A single upright column carries a robot's shelf and screen. Its load must pass into four posts under a thin aluminium plate, past a service opening.

Datum: the column's axis at the plate's top; y runs backward.

- Column end: 100 by 60 mm, M6 threads at (±36, ±16), and bores for 4 mm dowels, 8 mm deep, at (±44, 0). It is screwed on from below; the plate has 12 mm holes for the heads of these screws.
- Posts: M6 threads at (±68, 50) and (±126, 182), reached through the plate.
- Cables rise through an opening of 44 by 80 mm, centred at (0, 24).
- The service opening stays free. It begins at y = 92 with a half-width of 54 and widens to 96 at y = 204.
- Height available, screw heads included: 11 mm.
- Load: 46 N m tilting the column backward, and 210 N down.
- 600 a year.

The posts lie behind the column on both sides of the opening, so the natural form is a flat yoke: a broad head under the column and two arms. It is laser-cut from 6 mm mild steel and zinc-plated. Button heads of 3.3 mm bring the height to 9.3 mm; 8 mm plate would need 11.3 mm and not fit.

Tilting backward presses on the rear posts with about 135 N each. The yoke bends most at the column's rear edge, with about 40 N m. It is about 190 mm wide there, and 146 mm after the cable slot. That gives about 45 MPa, far below the yield of 235 MPa. The arms are 46 to 57 mm wide and follow the opening's edge.

The screw holes are 6.6 mm. Since they leave play, two reamed 4 mm holes take pressed dowels that place the column and stop it turning.

The part in CadQuery (millimetres):

```python
"""Column foot. The origin is midway between the rear posts, at the plate's top; the column's axis is at y = -182."""

import cadquery as cq

SIDES = (1, -1)  # the robot's left, its right


def four(x, y, about=(0, 0)):
    return [(about[0] + i * x, about[1] + k * y) for i in SIDES for k in (-1, 1)]


def pair(x, y=0):
    return [(i * x, y) for i in SIDES]


CLEAR = {3: 3.4, 4: 4.5, 5: 5.5, 6: 6.6}  # ISO 273 clearance holes
FRONT_POSTS = pair(68, -132)
FOOT_T, FOOT = 6, [(58, -215), (92, -160), (144, -14), (144, 16), (106, 16), (56, -92)]  # half of the yoke under the column
CABLE_SLOT, CABLE_SLOT_Y = (44, 80, 8), -158
ROD_X = 126
COLUMN_Y = -182
PORTS = four(36, 16)
DOWELS = pair(44)
DOWEL_D = 4


def spread(centres, pattern):
    return [(x + u, y + v) for x, y in centres for u, v in pattern]


def whole(half):
    """An outline from its half on +x."""
    return half + [(-x, y) for x, y in reversed(half)]


COLUMN_SCREWS, COLUMN_DOWELS = spread([(0, COLUMN_Y)], PORTS), spread([(0, COLUMN_Y)], DOWELS)
FOOT_SCREWS = FRONT_POSTS + pair(ROD_X)

slot_x, slot_y, slot_r = CABLE_SLOT
cable_slot = (
    cq.Workplane("XY", origin=(0, CABLE_SLOT_Y, 0))
    .rect(slot_x, slot_y)
    .extrude(FOOT_T)
    .edges("|Z")
    .fillet(slot_r)
)

foot = (
    cq.Workplane("XY")
    .polyline(whole(FOOT))
    .close()
    .extrude(FOOT_T)
    .edges("|Z")
    .fillet(10)
    .cut(cable_slot)
    .faces(">Z")
    .workplane(origin=(0, 0, 0))
    .pushPoints(FOOT_SCREWS + COLUMN_SCREWS)
    .hole(CLEAR[6])
    .pushPoints(COLUMN_DOWELS)
    .hole(DOWEL_D)  # H7
)

result = foot
```
